The rear castors of an indoor robot are too small to climb a 10 mm door sill. This part has to slide up the sill and lift the tail, so that they meet a step of 5 mm at most. It must work in both directions.

From the floor under the robot's middle, x ahead: the chassis's underside is at z 88. It is 4.76 mm thick, and two M4 × 16 screws come down through it at x -126 and x -143, y 0. The castors swivel at x -103, y ±75, have 50 mm wheels and touch the floor anywhere from x -80 to x -126. They sweep in to y ±26. A cover ends at x -48, and the skirt's inside is at x -166.

The tail weighs up to 72 N on the sill. Floors are hard and must not be scratched. We need 1,000 a year.

A sole 4 mm above the floor rises onto a 10 mm sill by 6 mm and leaves the castors 4 mm at most, or about 5 mm in reverse, when they stand nearer the axle. It runs from x -105 to -125, so the sill is under it just as the trailing castors arrive.

From the sole, ramps of 1:5 climb to both ends, about 12 mm high at x -65 and x -163. A 10 mm sill thus meets a slope and never a blunt end, whichever way the robot drives. The rear end also stays clear of the skirt.

Acetal slides easily, wears slowly and leaves floors unmarked. The shape is flat, so it is laser-cut from 9.53 mm plate and stands on edge, well inside the castors' sweep. Above z 24 it narrows to a 60 mm top under the chassis. That edge is tapped M4 for 14 mm, and the screws use about 11 of them. All corners are rounded to 2 mm.

CAD program (OpenSCAD, mm):

```openscad
// Sill runner. Lying on its side: y is up.

$fn = 96;

CHASSIS_Z = 88;
RUNNER_T = 9.53;
RUNNER_GAP = 4;
RUNNER_SLOPE = 1 / 5;
RUNNER_SOLE = [-105, -125];
RUNNER_ENDS = [-65, -163];
RUNNER_TOP = [-92, -152];
RUNNER_KNEE = 24;
RUNNER_ROUND = 2;
RUNNER_SCREWS = [-126, -143];
SCREW_D = 4;
SCREW_DEPTH = 14;
PITCH = 0.7;
TAP_RUN_OUT = 3;  // a blind hole is drilled so much deeper than its thread
eps = 0.01;

function runner_end(i) = [RUNNER_ENDS[i], RUNNER_GAP + abs(RUNNER_ENDS[i] - RUNNER_SOLE[i]) * RUNNER_SLOPE];

front = runner_end(0);
back = runner_end(1);

module blind_thread(d, depth) {
    core = (d - PITCH) / 2;
    rotate_extrude()
        polygon([
            [0, -eps],
            [d / 2, -eps],
            [d / 2, depth],
            [core, depth],
            [core, depth + TAP_RUN_OUT],
            [0, depth + TAP_RUN_OUT + 0.6 * core]
        ]);
}

module side() {
    offset(r = RUNNER_ROUND) offset(delta = -RUNNER_ROUND)
        polygon([
            [RUNNER_TOP[0], CHASSIS_Z],
            [RUNNER_TOP[1], CHASSIS_Z],
            [back[0], RUNNER_KNEE],
            back,
            [RUNNER_SOLE[1], RUNNER_GAP],
            [RUNNER_SOLE[0], RUNNER_GAP],
            front,
            [front[0], RUNNER_KNEE]
        ]);
}

difference() {
    linear_extrude(height = RUNNER_T, center = true)
        side();
    for (x = RUNNER_SCREWS)
        translate([x, CHASSIS_Z, 0])
            rotate([90, 0, 0])
                blind_thread(SCREW_D, SCREW_DEPTH);
}
```
